At the foot of a robot's lift column, one upright part must carry the lift motor and one end of the belt pulley's shaft. The pulley axis lies 38.5 mm above the mounting plate; distances below are from that axis, forward positive, and from the plate.

The shaft runs in a 12 x 24 x 6 bearing. The motor, 43 mm across with a 16 mm pilot and M3 threads on a 28 mm circle, sits level with it at −63.3 and must slide 2 mm to tension its belt. Pulley flange and belt wheel leave 14 mm between them. M4 screws come up through the plate at +20.8, −21.2 and −75.2.

A rubber buffer with an M4 stud stands at +26.3, its seat 87.5 mm up. A belt guard rests 72.5 mm up on M3 screws at −25.2 and −13.2. At −43.2 and 64.5 mm up, a shock absorber's 3 mm rod lands with about 640 N. Yearly need: 150.

Everything lies in one upright plane, so a single 10 mm plate of 6061-T6 does the work. It fits the 14 mm gap and is milled in outline, with the bearing seat bored to 23.99 mm and a 21 mm hole behind it as a shoulder.

The motor sinks into a pocket 5 mm deep and 45 mm wide, which leaves a 5 mm wall for its screws. Slots let it move 2 mm. Only the two screws above and below its axis are used, because a key reaches them beside the belt.

The top edge rises where something needs it: a 12 mm wide post for the buffer and a 22 mm pad for the guard. Behind the pad the plain edge takes the absorber. On a 3 mm rod, 640 N is 91 MPa, which 6061-T6 bears without a steel insert.

The foot has three M4 threads, 11 mm deep, so all its screws go in from below.

CAD program (FreeCAD, mm):

```python
"""Motor cheek, where it stands in the robot: x = 0 is the shoulder's axis and z = 0 the bench.
The pulley's axis is at x = -82.8, z = 196, and the mounting plate's top at z = 157.5."""

import math
import FreeCAD as App
import Part
from FreeCAD import Vector

PITCH = {2: 0.4, 2.5: 0.45, 3: 0.5, 4: 0.7, 5: 0.8, 6: 1, 12: 1.5, 16: 1.5}
CLEAR = {2: 2.4, 2.5: 2.9, 3: 3.4, 4: 4.5, 5: 5.5, 6: 6.6}
BEARINGS = {6802: (15, 24, 5), 6803: (17, 26, 5), 6804: (20, 32, 7), 6805: (25, 37, 7), 6901: (12, 24, 6)}
PITCH_LINE = {3: 0.38, 5: 0.57}  # over a pulley's tips, by pitch
HTD = (3.2, 2.2, 1.7)  # the lift belt's HTD 5M: groove width, groove depth, belt back
LEAD_IN = 0.4
SEATS = {number: round(d - 0.01, 2) for number, (_, d, _) in BEARINGS.items()}  # M7 housings
PLATE_TOP = 157.5
LIFT_TEETH = 36
LIFT_Z = (196, 1381)
CHEEK_T, MOTOR_CHEEK_Y, CHEEK_TOP = 10, -22, 222
MOTOR_CHEEK_SCREW_X = (-62, -104, -158)
BUFFER_X = -56.5
BUFFER_H = 15
GUARD_Z = 230
GUARD_PAD_X = (-113, -91)
SERVO_D = 43
SERVO_PCD = 28
SERVO_WALL = 5
SERVO_SLIDE = 2
PINION_TEETH = 16
WHEEL_TEETH = 64
LIFT_MOTOR_BELT = 255
CARRIAGE_LOW = 303
YOKE_X = (-53, -45)
SLIDE_Z = (-43, 42)


def pitch_r(teeth, pitch):
    return teeth * pitch / (2 * math.pi)


def tip_r(teeth, pitch):
    return pitch_r(teeth, pitch) - PITCH_LINE[pitch]


def girth(large, small, span):
    """The length of a belt round two pulleys of these pitch radii."""
    step = large - small
    return 2 * math.sqrt(span**2 - step**2) + math.pi * (large + small) + 2 * step * math.asin(step / span)


def solve(gives, wanted, low, high):
    """The size between low and high at which a rising function gives the wanted value, to 0.01 mm."""
    while high - low > 0.001:
        middle = (low + high) / 2
        low, high = (middle, high) if gives(middle) < wanted else (low, middle)
    return round(low, 2)


def belt_span(length):
    return solve(lambda c: girth(pitch_r(WHEEL_TEETH, 3), pitch_r(PINION_TEETH, 3), c), length, 30, 100)


LIFT_X = YOKE_X[0] - HTD[2] - tip_r(LIFT_TEETH, 5)
LIFT_MOTOR_X = LIFT_X - belt_span(LIFT_MOTOR_BELT)
LIFT_MOTOR_Y = MOTOR_CHEEK_Y - CHEEK_T + SERVO_WALL
CHEEK_SCREWS = [(x, MOTOR_CHEEK_Y - CHEEK_T / 2) for x in MOTOR_CHEEK_SCREW_X]
GUARD_SCREWS = [(x, MOTOR_CHEEK_Y - CHEEK_T / 2) for x in (GUARD_PAD_X[0] + 5, GUARD_PAD_X[1] - 5)]


def slot(width, x0, x1, z, y0, y1):
    """A slot along x, between the centres of its ends, from y0 to y1."""
    r = width / 2
    wire = Part.Wire([
        Part.LineSegment(Vector(x0, y0, z - r), Vector(x1, y0, z - r)).toShape(),
        Part.Arc(Vector(x1, y0, z - r), Vector(x1 + r, y0, z), Vector(x1, y0, z + r)).toShape(),
        Part.LineSegment(Vector(x1, y0, z + r), Vector(x0, y0, z + r)).toShape(),
        Part.Arc(Vector(x0, y0, z + r), Vector(x0 - r, y0, z), Vector(x0, y0, z - r)).toShape(),
    ])
    return Part.Face(wire).extrude(Vector(0, y1 - y0, 0))


def shape(points, y):
    """A polygon of x and z with square corners; a third number rounds that corner."""
    corners = []
    for k, p in enumerate(points):
        before, after = points[k - 1], points[(k + 1) % len(points)]
        at = Vector(p[0], y, p[1])
        if len(p) > 2:
            u = (Vector(before[0], y, before[1]) - at).normalize() * p[2]
            v = (Vector(after[0], y, after[1]) - at).normalize() * p[2]
            middle = at + u + v - (u + v).normalize() * p[2]
            corners.append((at + u, middle, at + v))
        else:
            corners.append((at,))
    edges = []
    for a, b in zip(corners, [*corners[1:], corners[0]]):
        if len(a) > 1:
            edges.append(Part.Arc(*a).toShape())
        edges.append(Part.LineSegment(a[-1], b[0]).toShape())
    return Part.Face(Part.Wire(edges))


def tapped(d, face, depth, at):
    """A blind thread from the face, over a drilled hole two pitches deeper; depth has the sign of its direction."""
    way = Vector(0, 0, math.copysign(1, depth))
    holes = []
    for x, y in at:
        holes.append(Part.makeCylinder(d / 2, abs(depth), Vector(x, y, face), way))
        holes.append(Part.makeCylinder((d - PITCH[d]) / 2, abs(depth) + 2 * PITCH[d], Vector(x, y, face), way))
    return holes


def servo_slots(about, y0, y1):
    """The slots that let a servomotor slide to tension its belt."""
    x0, x1 = about[0] - SERVO_SLIDE / 2, about[0] + SERVO_SLIDE / 2
    screws = [slot(CLEAR[3], x0, x1, about[1] + z, y0, y1) for z in (SERVO_PCD / 2, -SERVO_PCD / 2)]
    return [slot(17, x0, x1, about[1], y0, y1), *screws]


def cheek_bearing(inner):
    """A fitting bore with its lead-in, and the smaller bore through the cheek."""
    face, way = Vector(LIFT_X, inner, LIFT_Z[0]), Vector(0, -1, 0)
    r = SEATS[6901] / 2
    return [
        Part.makeCylinder(r, BEARINGS[6901][2], face, way),
        Part.makeCone(r + LEAD_IN, r, LEAD_IN, face, way),
        Part.makeCylinder(21 / 2, CHEEK_T, face, way),
    ]


inner, outer, post = MOTOR_CHEEK_Y, MOTOR_CHEEK_Y - CHEEK_T, CARRIAGE_LOW + SLIDE_Z[0] - BUFFER_H
motor, back = (LIFT_MOTOR_X, LIFT_Z[0]), -166
pad = [(GUARD_PAD_X[1], CHEEK_TOP, 6.5), (GUARD_PAD_X[1], GUARD_Z), (GUARD_PAD_X[0], GUARD_Z), (GUARD_PAD_X[0], CHEEK_TOP, 6.5)]
outline = [
    (BUFFER_X + 6, PLATE_TOP),
    (BUFFER_X + 6, post),
    (BUFFER_X - 6, post),
    (BUFFER_X - 6, CHEEK_TOP, 12),
    *pad,
    (back, CHEEK_TOP, 8),
    (back, PLATE_TOP),
]
part = shape(outline, inner).extrude(Vector(0, outer - inner, 0))

cuts = [
    *cheek_bearing(inner),
    slot(SERVO_D + 2, back - 5, motor[0] + SERVO_SLIDE / 2, motor[1], inner, LIFT_MOTOR_Y),
    *servo_slots(motor, inner, outer),
    *tapped(4, PLATE_TOP, 11, CHEEK_SCREWS),
    *tapped(4, post, -9, [(BUFFER_X, inner - CHEEK_T / 2)]),
    *tapped(3, GUARD_Z, -6.5, GUARD_SCREWS),
]
for tool in cuts:
    part = part.cut(tool)

result = part.removeSplitter()
Part.show(result)
```
